Beneath a toy car hangs a 6 g motor with a can 12 mm across, flattened to 10 mm, and this part supports it from below against bumps and a tooth force of about 0.2 N. Taking the motor's axis as datum, the car's floor has its underside 7.5 mm above, with an M2 screw 15.6 mm ahead; between screw and motor stands the leg of another mount, its front face 7.2 mm from the axis and leaning at 72 degrees to the floor, and its lower end up to 1.3 mm past the point nearest the axis. The ground is 11 mm below the axis, and the can must not be squeezed, since its gear centres are already fixed. The quantity is 2,000 a year.

Nothing here may push the motor off its centres, so the strap is a cradle and not a clamp. I form it from PVC strip 0.9 mm thick and 7 mm wide, die-cut and bent hot round a former.

From the screw, the foot runs back under the floor and turns down by 72 degrees, to follow the front of the mount's leg. A knee of 70 degrees leads it under the can, and then it wraps 130 degrees round the underside and back at a radius of 6.04 mm. The gap, 0.04 mm at the can's round sides and up to 1 mm under its flat, is room for epoxy, which takes the load without preload.

The knee's inner radius (STRAP_KNEE_R) is 3 mm, like the first bend's, for the sake of the mount's leg. At 5.5 mm the knee would turn in before the leg ends, and the leg's lower front edge would stand 0.13 mm into the strip. That would draw the strap forward against the can, by more than the 0.04 mm gap allows. At 3 mm the knee begins 1.7 mm past the point nearest the axis and the leg ends at 1.3 mm, so the whole leg lies along the strip's flat, 0.04 mm clear.

Thin strip matters at the lowest point: 6.04 + 0.9 mm below the axis leaves about 4 mm to the ground. The screw's hole is drilled in a jig after bending.

The model, in CadQuery:

```python
"""Motor strap, drawn upside down.

The origin is the front end of the foot, on the floor's underside: x runs back and z runs down.
The motor's axis is at x = 18.3, z = 7.5. Places among the constants, such as FLOOR, MOTOR_X and
STRAP_SCREW, count forward and up from the car's rear axle. The stop is the other mount.
"""

import cadquery as cq
from math import cos, radians, sin, tan

WALL = 0.9
FLOOR = -4
DECK = FLOOR + WALL  # the floor's upper face
SCREW_HOLE = 2.2
MODULE = 0.5
PINION_TEETH = 9
PINION_SHIFT = 0.4
GEAR_TEETH, SMALL_TEETH = 40, 16
COUNTERSHAFT = MODULE * (GEAR_TEETH + SMALL_TEETH) / 2
MESH_SET = 0.05  # the motor stands this much closer, since its weight and the tooth force open the mesh again
MOTOR_CENTRES = MODULE * ((GEAR_TEETH + PINION_TEETH) / 2 + PINION_SHIFT) - MESH_SET
MOTOR_D = 12
MOTOR_SWING = 22.5
MOTOR_X = COUNTERSHAFT + MOTOR_CENTRES * sin(radians(MOTOR_SWING))
MOTOR_Z = -MOTOR_CENTRES * cos(radians(MOTOR_SWING))
STOP_BEND = 72
STOP_GAP = 0.3  # between its leg and the can, filled with epoxy
PLATE_END = 37
STRAP_WIDTH = 7
STRAP_SCREW = 34.3
STRAP_HEEL_R, STRAP_KNEE, STRAP_KNEE_R = 3, 70, 3  # the knee begins past the end of the stop's leg
STRAP_WRAP, STRAP_TIP, STRAP_GAP = 130, 1, 0.04  # the gap round the can is for the epoxy


def tan_of(angle):
    return tan(radians(angle))


def setback(angle, radius):
    """From a bend's corner to where its arc begins."""
    return radius * tan_of(abs(angle) / 2)


def over_motor(gap, level):
    """Where a plane that leans like the motor's stop, gap from the motor's axis, meets that level."""
    return MOTOR_X + (gap + (level - MOTOR_Z) * cos(radians(STOP_BEND))) / sin(radians(STOP_BEND))


LEG_CORNER = over_motor(MOTOR_D / 2 + STOP_GAP, DECK + WALL)
PILOT = ((LEG_CORNER - MOTOR_X) * cos(radians(STOP_BEND)) + (DECK + WALL - MOTOR_Z) * sin(radians(STOP_BEND)), MOTOR_D / 2 + STOP_GAP)


def up_from(heading):
    """The strip's upward direction where it runs at that heading."""
    return cq.Vector(-sin(radians(heading)), cos(radians(heading)))


def strip_section(runs):
    """A bent strip seen edge on, from the origin along +x. runs: (flat, bend, inner radius); a positive bend folds up."""
    at, heading, under, upper = cq.Vector(0, 0), 0, [], []
    for flat, bend, radius in runs:
        up = up_from(heading)
        end = at + cq.Vector(up.y, -up.x) * flat
        under.append([at, end])
        upper.append([at + up * WALL, end + up * WALL])
        at = end
        if bend:
            rise = radius + WALL if bend > 0 else -radius  # from the underside to the bend's centre
            centre = end + up * rise
            ups = [up_from(heading + bend * part) for part in (0, 0.5, 1)]
            under.append([centre - u * rise for u in ups])
            upper.append([centre - u * (rise - WALL) for u in ups])
            at, heading = under[-1][-1], heading + bend

    # out along the underside, across the tip and back along the upper side
    tip = [under[-1][-1], upper[-1][-1]]
    section = cq.Workplane("XZ").moveTo(0, 0)
    for points in [*under, tip, *(side[::-1] for side in reversed(upper))]:
        if len(points) == 2:
            section = section.lineTo(points[1].x, points[1].y)
        else:
            section = section.threePointArc(points[1], points[2])
    return section.close()


def strap_runs():
    """Foot, a leg in front of the stop, a knee, and a cradle round the motor."""
    gap, wrap_r, knee, lean = PILOT[1] + WALL + STRAP_GAP, MOTOR_D / 2 + STRAP_GAP, radians(STRAP_KNEE), radians(STOP_BEND)
    corner, heel = over_motor(gap, FLOOR), setback(STOP_BEND, STRAP_HEEL_R + WALL)
    to_axis = (corner - MOTOR_X) * cos(lean) + (FLOOR - MOTOR_Z) * sin(lean)
    past_axis = (wrap_r - STRAP_KNEE_R - (gap - STRAP_KNEE_R) * cos(knee)) / sin(knee)
    return [(PLATE_END - corner - heel, STOP_BEND, STRAP_HEEL_R), (to_axis + past_axis - heel, -STRAP_KNEE, STRAP_KNEE_R),
            ((gap - STRAP_KNEE_R) * sin(knee) - past_axis * cos(knee), -STRAP_WRAP, wrap_r), (STRAP_TIP, 0, 0)]


strap = (
    strip_section(strap_runs())
    .extrude(STRAP_WIDTH / 2, both=True)
    .copyWorkplane(cq.Workplane("XY", origin=(PLATE_END - STRAP_SCREW, 0, WALL)))
    .hole(SCREW_HOLE)
)

result = strap
```
